The back of a toy robot's head, which is also its battery compartment. Datum: head's middle, on the seam z = 0; x across, y up, this half toward -z.

- Four AAA cells in series, up to 10.5 x 44.5 mm, lying along x at y = ±8.5 and ±19.2. Springs take about 4 mm at each minus end.
- Brass contacts, 0.3 mm thick: two double and four single, plates 6 mm wide for each cell, feet with 2.15 mm holes 4 mm in from the plate's back. Each single one has a solder tag, 2.4 mm wide, bent down through the bay's floor 8.5 mm in from the plate's back. They must not come loose in the post.
- Door 50.2 mm across and 50.6 mm high, 1.4 mm thick, flush, with one M2 screw in its middle, opened often.
- Front half: 4.2 mm pilots, 1 mm long, at (±21.8, 0), for 2.3 x 8 screws.
- Neck 18 mm across below, with a 3 mm key at its back, and cap hooks 18.8 x 5 mm above, both on the seam; ear covers at x = ±30.5.
- IEC 62115: pole signs, and a reversed cell must do no harm.
- Room: 35 mm up and down, 42 back.
- 100,000 a year.

The cells set the size. A bay 48.9 mm long takes the longest cell, 44.5 mm, with 3.8 mm of spring and two contacts. Its floor lies at z = -16.5, with saddles that keep the cells from rolling.

The inner cells leave 6.5 mm between them. A 6 mm post stands there for the door's screw, with a brass insert, since a thread in plastic would soon strip. The wells of the two head screws open into the same gap, so they are hidden and no screw shows at the back but the door's.

Each contact sits on a 2 mm stud, staked hot over its foot at the factory, so none arrives loose. The program draws the studs as staked; they are moulded straight, 2 mm across and about 1.7 mm high, which gives the plastic for a head 3.2 mm across and 0.55 mm thick.

Beside every plus plate stand two guards, 0.6 mm proud of it. A cell's plus nub, at least 0.8 mm high, reaches between them, but a flat minus end doesn't. Plus and minus signs are moulded into the floor.

I mould it in ABS. Bay, wells and post all draw along z, so the tool needs no slides. The walls are 1.8 mm, and 1.6 mm round the bay.

CAD program (CadQuery, mm):

```python
"""Head rear."""

import math
import cadquery as cq

WALL = 1.5
DRAFT = 1
LONG_DRAFT = 0.6  # tall bosses and deep cores
PLAY = 0.2  # across a cell, a contact's plate or the cap's hooks
SEAT_PLAY = 0.1  # across a pilot in its socket
LEAD = 0.3  # lead-in chamfers
STRAIGHT = 2.9  # the length of a pin or socket that grips, and has no draft
SLOPE = math.tan(math.radians(LONG_DRAFT))
CLEAR_D = 2.5
WELL_D = 5
PIN_SOCKET = 1
SPIGOT_D = 4.2
NECK_R = 9
NECK_FLANGE_R = 11
NECK_KEY = 3
HEAD_SECTIONS = [(0, 31, 37.8, 4), (15, 30.4, 36.9, 3.7), (24, 29.4, 35.4, 3.35), (31.5, 27.9, 33.4, 2.95), (38, 26.2, 31.2, 2.6)]  # x, half height, half depth, fullness
SEAM_X = 30.5
HEAD_WALL = 1.8
PANEL_T = 1.4
VISOR_GAP = 0.1
HOOK_X = 8
HOOK_T = 1.4
HOOK_W = 5
HEAD_SCREW_X, HEAD_SCREW_SEAT = 21.8, -2.6
CELL_L = 44.3
LARGEST_CELL_D = 10.5
CELL_YS = (19.2, 8.5, -8.5, -19.2)
CONTACT_T = 0.3
CONTACT_W = 6
CONTACT_FOOT = 6.5
CONTACT_PEG_D = 2
CONTACT_PEG_IN = 4
STAKE_D = 3.2
STAKE_H = 0.55
SPRING_FITTED = 4
BAY_X, BAY_Y, BAY_FLOOR = (CELL_L + SPRING_FITTED) / 2 + CONTACT_T, 24.7, -16.5
SADDLE_X = 11
SADDLE_H = 1
TAG_W = 2.4
GUARD_PROUD, GUARD_T, GUARD_H = 0.6, 1.1, 8.5  # a plus pole's nub, 0.8 high at least, reaches between the guards; a flat minus pole doesn't
SIGN_X, SIGN_L, SIGN_W, SIGN_H = 6.5, 4, 1, 0.4
DOOR_X, DOOR_Y, DOOR_LEDGE_Z, DOOR_LEDGE_R, DOOR_POST_Z, DOOR_POST_D = 25.1, 25.3, -31.2, 54, -30, 6
INSERT_D = 3
INSERT_L = 4
BAY_WALL = 1.6


def level(z):
    """A workplane across Z at height z."""
    return cq.Workplane("XY", origin=(0, 0, z))


def panel(length, width, r, top, depth, draft=0.0):
    """A rectangle with round corners, drawn down from top; with draft it narrows on the way."""
    outline = cq.Sketch().rect(length, width).vertices().fillet(r)
    return level(top).workplane(invert=True).placeSketch(outline).extrude(depth, taper=draft)


def turned(profile, at=(0, 0)):
    """The profile (radius, z) revolved about Z through at."""
    return cq.Workplane("XZ").polyline(profile).close().revolve(360, (0, 0, 0), (0, 1, 0)).translate((*at, 0))


def boss(d, root, end, at=(0, 0), draft=DRAFT):
    """A drafted round boss, or the core of a hole, d across at its free end."""
    return turned([(0, root), (d / 2 + abs(end - root) * math.tan(math.radians(draft)), root), (d / 2, end), (0, end)], at)


def bore(d, mouth, end, at=(0, 0)):
    """A hole with a lead-in at its mouth; it is straight for a few millimetres, and drafted from there to its end."""
    way, rest = math.copysign(1, end - mouth), abs(end - mouth) - STRAIGHT
    taper = [(d / 2, mouth + way * STRAIGHT), (d / 2 - rest * SLOPE, end)] if rest > 0.1 else [(d / 2, end)]
    return turned([(0, mouth), (d / 2 + LEAD, mouth), (d / 2, mouth + way * LEAD), *taper, (0, end)], at)


def screw_way(seat, outside, through, at, well=WELL_D, clear=CLEAR_D):
    """A well from the outside down to a screw's seat, and the clearance hole beyond."""
    wide = well / 2 + abs(outside - seat) * SLOPE
    return turned([(0, outside), (wide, outside), (well / 2, seat), (clear / 2, seat), (clear / 2, through), (0, through)], at)


def wedge(x0, x1, reach=60):
    """All between two faces across X that lean together by the draft on both sides of Z = 0."""
    lean = reach * SLOPE
    outline = [(x0, 0), (x0 + lean, -reach), (x1 - lean, -reach), (x1, 0), (x1 - lean, reach), (x0 + lean, reach)]
    return cq.Workplane("XZ").polyline(outline).close().extrude(reach, both=True)


def section(x, half, depth, n, mid):
    """The rear outline across X at x: half the width at height mid, and down to -depth. n: 2 an ellipse, 4 nearly square. It leans in from mid by the draft."""
    high = -depth - mid
    lean = min(math.tan(math.radians(DRAFT)) * abs(high), 0.6 * half)
    turns = [k * math.pi / 200 for k in range(201)]
    rise = [abs(math.sin(t)) ** (2 / n) if 0 < k < 200 else 0 for k, t in enumerate(turns)]
    fine = [((half - lean * r) * math.copysign(abs(math.cos(t)) ** (2 / n), math.cos(t)), mid + high * r) for t, r in zip(turns, rise)]
    run = [0]
    for a, b in zip(fine, fine[1:]):
        run.append(run[-1] + math.dist(a, b))
    points = [fine[0]]
    for k in range(1, 12):
        s = run[-1] * k / 12
        i = sum(length <= s for length in run) - 1
        points.append([a + (b - a) * (s - run[i]) / (run[i + 1] - run[i]) for a, b in zip(fine[i], fine[i + 1])])
    points.append(fine[-1])
    ways = [cq.Vector(0, -lean, way * high).normalized() * (run[-1] / 12) for way in (1, -1)]
    curve = cq.Edge.makeSpline([cq.Vector(x, *p) for p in points], tangents=ways, parameters=list(range(13)), scale=False)
    return cq.Wire.assembleEdges([curve, cq.Edge.makeLine(cq.Vector(x, -half, mid), cq.Vector(x, half, mid))])


def even(rows, count):
    """Rows at even steps, on curves that pass through the given ones and never overshoot them."""
    steps = [math.hypot(b[0] - a[0], max(abs(v - u) for u, v in zip(a[1:3], b[1:3]))) for a, b in zip(rows, rows[1:])]
    rates = [[(v - u) / h for u, v in zip(a, b)] for a, b, h in zip(rows, rows[1:], steps)]
    slopes = [rates[0], *([2 * p * q / (p + q) if p * q > 0 else 0 for p, q in zip(a, b)] for a, b in zip(rates, rates[1:])), rates[-1]]
    out = []
    for i in range(count):
        s, k = i * sum(steps) / (count - 1), 0
        while k < len(steps) - 1 and s > steps[k]:
            s, k = s - steps[k], k + 1
        t, h = s / steps[k], steps[k]
        out.append([(1 + 2 * t) * (1 - t) ** 2 * a + t * (1 - t) ** 2 * h * p + t * t * (3 - 2 * t) * b + t * t * (t - 1) * h * q
                    for a, b, p, q in zip(rows[k], rows[k + 1], slopes[k], slopes[k + 1])])
    return out


HEAD_ROWS = [(-x, *rest) for x, *rest in HEAD_SECTIONS[:0:-1]] + HEAD_SECTIONS
HEAD_SCREWS = [(-HEAD_SCREW_X, 0), (HEAD_SCREW_X, 0)]
HEAD_H = HEAD_SECTIONS[0][1]


def head_body(across=0.0):
    """The rear half's outside, or what lies so far inside it."""
    rows = even([(x, y - across, z - across, n) for x, y, z, n in HEAD_ROWS], 9)
    mid = 1 if across else 0
    return cq.Workplane(obj=cq.Solid.makeLoft([section(*row, mid) for row in rows]))


def bay_body(more=0.0):
    top = BAY_FLOOR + more
    return panel(2 * (BAY_X + more), 2 * (BAY_Y + more), 1 + more, top, top + 45, -LONG_DRAFT)


DOUBLE_YS = [(a + b) / 2 for a, b in (CELL_YS[:2], CELL_YS[2:])]
CONTACT_PEGS = [(BAY_X - CONTACT_PEG_IN, y) for y in DOUBLE_YS] + [(CONTACT_PEG_IN - BAY_X, y) for y in CELL_YS]
PLUS_ENDS = (-1, 1, -1, 1)
TAG_X = CONTACT_FOOT - BAY_X + 2

shell = head_body().intersect(wedge(-SEAM_X, SEAM_X)).cut(head_body(HEAD_WALL))

# openings on the seam for the neck, its key and the cap's hooks
low, hook = -HEAD_H - 1, HOOK_X + HOOK_T + PLAY / 2
neck = cq.Workplane("XZ", origin=(0, low, 0)).circle(NECK_R).extrude(-4.2)
key = cq.Workplane("XY").box(NECK_KEY + 0.1, 4.2, NECK_FLANGE_R - NECK_R + 1, centered=(True, False, False)).translate((0, low, -NECK_FLANGE_R))
hooks = cq.Workplane("XY").box(2 * hook, 4.5, HOOK_W + PLAY, centered=(True, False, True)).translate((0, HEAD_H - 3.5, 0))
shell = shell.cut(neck).cut(key).cut(hooks)

shell = shell.union(bay_body(BAY_WALL).intersect(head_body(0.9))).cut(bay_body())

# the door's recess, down to the bowed ledge that carries the door's upper and lower edge
door_outline = panel(2 * (DOOR_X + VISOR_GAP), 2 * (DOOR_Y + VISOR_GAP), 3 + VISOR_GAP, -15, 30)
door_ledge = cq.Workplane("XZ").center(0, DOOR_LEDGE_Z + DOOR_LEDGE_R).circle(DOOR_LEDGE_R).extrude(40, both=True)
shell = shell.cut(door_outline.cut(head_body(PANEL_T)).cut(door_ledge))

# saddles under the cells
r = (LARGEST_CELL_D + PLAY) / 2
saddles = level(BAY_FLOOR + 0.5).pushPoints([(-SADDLE_X, 0), (SADDLE_X, 0)]).rect(1.2, 2 * BAY_Y + 1).extrude(-3.3)
for y in CELL_YS:
    saddles = saddles.cut(cq.Workplane("YZ").center(y, BAY_FLOOR - SADDLE_H - r).circle(r).extrude(BAY_X, both=True))
shell = shell.union(saddles)

# the poles' signs that IEC 62115 asks for
signs = level(BAY_FLOOR + 0.5)
bars = [(x, y) for x in (-SIGN_X, SIGN_X) for y in CELL_YS]
uprights = [(plus * SIGN_X, y) for y, plus in zip(CELL_YS, PLUS_ENDS)]
shell = shell.union(signs.pushPoints(bars).rect(SIGN_L, SIGN_W).extrude(-SIGN_H - 0.5))
shell = shell.union(signs.pushPoints(uprights).rect(SIGN_W, SIGN_L).extrude(-SIGN_H - 0.5))

# guards beside each plus plate
inner, outer = BAY_X - CONTACT_T - GUARD_PROUD, BAY_X + 0.8
off = (CONTACT_W + PLAY + GUARD_T) / 2
guard = panel(outer - inner, GUARD_T, 0.3, BAY_FLOOR, GUARD_H, LONG_DRAFT)
for y, plus in zip(CELL_YS, PLUS_ENDS):
    for at in (y - off, y + off):
        shell = shell.union(guard.translate((plus * (inner + outer) / 2, at, 0)))

# the studs that hold the contacts
shell = shell.union(level(BAY_FLOOR).pushPoints(CONTACT_PEGS).circle(CONTACT_PEG_D / 2).extrude(-CONTACT_T))
shell = shell.union(level(BAY_FLOOR - CONTACT_T).pushPoints(CONTACT_PEGS).circle(STAKE_D / 2).extrude(-STAKE_H))

# slots for the contacts' tags
shell = shell.cut(level(BAY_FLOOR - 1).pushPoints([(TAG_X - 0.15, y) for y in CELL_YS]).rect(1.5, TAG_W + 0.6).extrude(3))

# with a brass insert, since the door is opened often
shell = (
    shell.union(boss(DOOR_POST_D, BAY_FLOOR + 0.5, DOOR_POST_Z, draft=LONG_DRAFT))
    .cut(bore(INSERT_D, DOOR_POST_Z, DOOR_POST_Z + INSERT_L + 1))
    .cut(boss(INSERT_D, BAY_FLOOR + BAY_WALL + 1, DOOR_POST_Z + INSERT_L + 1 + WALL))
)

for at in HEAD_SCREWS:
    shell = (
        shell.union(boss(WELL_D + 2.2, BAY_FLOOR + 0.5, 0, at, LONG_DRAFT))
        .cut(screw_way(HEAD_SCREW_SEAT, BAY_FLOOR - 0.01, 0, at))
        .cut(bore(SPIGOT_D + SEAT_PLAY, 0, -PIN_SOCKET, at))
    )

result = shell
```
